- Lets a child turn a toy's arm in 15° clicks, either way, while a crank swings it.
- Datum: the crank's outer face, on the shoulder axis; outward is positive.
- Crank (acetal): a 7.95 mm bore, 8.4 mm deep. At assembly it starts 7.5 mm further in, and slides outward onto this part.
- Pushrod eye: 8 mm across, centred 12 mm off the axis, its end 0.1 mm below the datum. Nothing else keeps it on its pin.
- Acetal spring leaf: from 0.1 to 6.3 mm, pressing at a radius of about 9 mm. It must not creep outward.
- Arm shaft: an 8.4 mm square from 7.8 to 15.3 mm.
- A torso rib stands at 15.5 mm.
- Clicks over at about 0.15 N m.
- 200,000 a year, one piece for both arms.

Nylon against the acetal leaf and crank makes an unlike pair, which wears and squeaks less than acetal on acetal. It is one PA6 moulding, drawn along its axis.

Twenty-four notches, 0.9 mm deep on a 10 mm radius, give the 15° clicks. Their flanks are alike, so both directions feel the same. The toothed face begins 0.2 mm above the datum and overlaps the pushrod's eye, which keeps the eye on its pin. A 25 mm flange beyond the teeth holds the leaf in.

The 7.6 mm journal reaches 7 mm into the crank. That is nearly the whole bore, yet 0.5 mm less than the crank's travel, so the crank can start clear of it.

The square socket has 0.16 mm of play at its floor and widens outward for the core. It ends 0.45 mm short of the rib. A ring-shaped recess inside the teeth and a hole through the journal keep the walls thin.

CAD program (CadQuery, mm):

```python
"""Detent wheel. Along x from the robot's middle. Its flange keeps the spring in, and its socket takes the shoulder's square."""

import math
import cadquery as cq

PIN_DRAFT = 0.7
PLAY = 0.25  # between moulded pieces that move
CRANK_FACE = 19.2
CRANK_TRAVEL = 7.5
NOTCHES, DETENT_R, NOTCH_DEPTH, DETENT_W, DETENT_JOURNAL = 24, 10, 0.9, 6.4, 7.6
SHAFT_SQUARE = 8.4
SQUARE_X = (27, 34.5)


def slope(angle):
    return math.tan(math.radians(angle))


def polar(r, angle):
    return r * math.cos(math.radians(angle)), r * math.sin(math.radians(angle))


def outline(corners, grow=0.0):
    """The corners (x, y) of a counterclockwise outline, moved outward by grow."""
    points = [cq.Vector(x, y) for x, y in corners]
    moved = []
    for k, point in enumerate(points):
        u = (point - points[k - 1]).normalized()
        v = (points[(k + 1) % len(points)] - point).normalized()
        reach = grow / (1 + u.dot(v))
        moved.append((point.x + (u.y + v.y) * reach, point.y - (u.x + v.x) * reach))
    return moved


def turned(profile):
    """A profile of (x, radius) revolved about the x axis."""
    return cq.Workplane("XY").polyline(profile).close().revolve(360, (0, 0, 0), (1, 0, 0))


def peg(d, start, end, draft=PIN_DRAFT):
    """A round of diameter d at start that narrows toward end by the draft."""
    return turned([(start, 0), (start, d / 2), (end, d / 2 - abs(end - start) * slope(draft)), (end, 0)])


start = CRANK_FACE + 0.2
flange, step = start + DETENT_W, 360 / NOTCHES
star = [polar(r, k * step + turn * step) for k in range(NOTCHES) for r, turn in ((DETENT_R - NOTCH_DEPTH, 0), (DETENT_R, 0.35), (DETENT_R, 0.65))]
star_length = flange + 0.5 - start

wheel = (
    cq.Workplane("YZ")
    .workplane(offset=start)
    .polyline(outline(star, -star_length * slope(PIN_DRAFT)))
    .close()
    .workplane(offset=star_length)
    .polyline(star)
    .close()
    .loft(ruled=True)
)

collar = turned([
    (flange, 0),
    (flange, DETENT_R + 2.5),
    (flange + 1.6, DETENT_R + 2.55),
    (flange + 1.6, 7.8),
    (SQUARE_X[1] - PLAY, 7.6),
    (SQUARE_X[1] - PLAY, 0),
])
groove = turned([
    (start - 0.1, 7.7),
    (SQUARE_X[0] - 1.6, 7.6),
    (SQUARE_X[0] - 1.6, DETENT_JOURNAL / 2 + 0.1),
    (start - 0.1, DETENT_JOURNAL / 2),
])
journal = peg(DETENT_JOURNAL, start, CRANK_FACE - CRANK_TRAVEL + 0.5)

socket_length = SQUARE_X[1] - SQUARE_X[0]
socket_side = SHAFT_SQUARE + 2 * 0.08
socket_mouth = socket_side + 2 * socket_length * slope(PIN_DRAFT)
socket = (
    cq.Workplane("YZ")
    .workplane(offset=SQUARE_X[0])
    .rect(socket_side, socket_side)
    .workplane(offset=socket_length)
    .rect(socket_mouth, socket_mouth)
    .loft(ruled=True)
)
bore = peg(DETENT_JOURNAL - 3.2, CRANK_FACE - CRANK_TRAVEL, SQUARE_X[0] + 1, -PIN_DRAFT)

result = wheel.union(collar).cut(groove).union(journal).cut(socket).cut(bore)
```
